Each digit of a sensing glove has a small infrared lamp shining into the front end of a soft light guide. The lamp's holder is wanted, 500 a year.

Measured from the guide's end face, at mid-thickness:
- The guide is 5 mm thick. Two cheeks of it reach 4.5 forward, on the thumb 7, and leave 8 mm between them.
- Across its top and bottom runs a groove 0.6 deep, deepest 3.05 to 3.35 mm in.
- The lamp has a 3 mm body, 5.2 long, with a flange 3.8 × 1. Its nose must stand 2.5 into the guide.
- Two leads, 2.54 apart, are cut 3 mm behind the lamp's base. Each joint there wears a sleeve 1.2 across and 3 long, and is potted.
- The holder stays on when a wire catches, yet pulls off by hand when the finger clips are changed.
- It sits above the fingertip, so small and light counts. No light may leak out.

It has to hold on rubber without glue, so it bites. Two jaws, 4.5 long and 1.2 thick, stand 4.8 apart on a 5 mm guide. A barb across each, 0.6 high with a steep back and a long lead-in, drops into the guide's groove. A firm pull drags the soft rubber over the barbs; the actual force is to be tested.

The body is 6 × 8 × 7.2. Its width fills the space between the cheeks, which centre it. A 4 mm bore, 2.7 deep, seats the lamp's flange so that the nose stands out 2.5, and a slot of 4.2 × 1.8 takes both leads through to the rear. The sleeves end 1.2 outside and stiffen the wires where they leave.

Black PETG blocks the light if it is coloured with carbon black; some black dyes let infrared through. The slot opens right behind the clear lamp, so it must be filled with potting that is black with carbon too. The holder is printed on its side, so the layers run along the jaws and do not split when these spring open.

The part in CadQuery (millimetres):

```python
"""Tip housing."""

import cadquery as cq

STRIP_T = 5
LEAD_IN = 0.3
TIP_HOUSING = (6, 8, 7.2)
JAW_L = 4.5
JAW_GAP, BARB_FROM, BARB_LAND, BARB_H = STRIP_T - 0.2, 2.6, 0.3, 0.6  # a barb across each jaw lies in a groove of the strip
TIP_BEVEL = 0.4
T1_FLANGE_D = 3.8
T1_FLANGE_T = 1
T1_SUNK = 2.7
LEAD_SLOT = (4.2, 1.8)


def barbs(gap):
    """The side view of the two barbs that stand in from jaws so far apart, each with a steep back and a long lead-in."""
    crest, back = gap / 2 - BARB_H, BARB_FROM + 0.75 * BARB_H
    upper = [(BARB_FROM, gap / 2), (back, crest), (back + BARB_LAND, crest), (JAW_L, gap / 2)]
    lower = [(x, -z) for x, z in upper]
    return cq.Workplane("XZ").polyline(upper).close().polyline(lower).close()


length, width, height = TIP_HOUSING
bevel = TIP_BEVEL

block = (
    cq.Workplane("XY", origin=(-length, 0, 0))
    .box(length + JAW_L, width, height, centered=(False, True, True))
    .edges("|Z and <X")
    .chamfer(bevel)
    .edges("|Y and >X")
    .chamfer(LEAD_IN)
)
block = block.cut(cq.Workplane("XY").box(JAW_L, width, JAW_GAP, centered=(False, True, True)))
block = block.cut(cq.Workplane("YZ").circle(T1_FLANGE_D / 2 + 0.1).extrude(-T1_SUNK))
block = block.edges("%CIRCLE").edges(">X").chamfer(LEAD_IN)
block = block.union(barbs(JAW_GAP).extrude(width / 2, both=True))
block = block.cut(
    cq.Workplane("YZ", origin=(-T1_SUNK + T1_FLANGE_T, 0, 0)).slot2D(*LEAD_SLOT).extrude(-length)
)

result = block
```
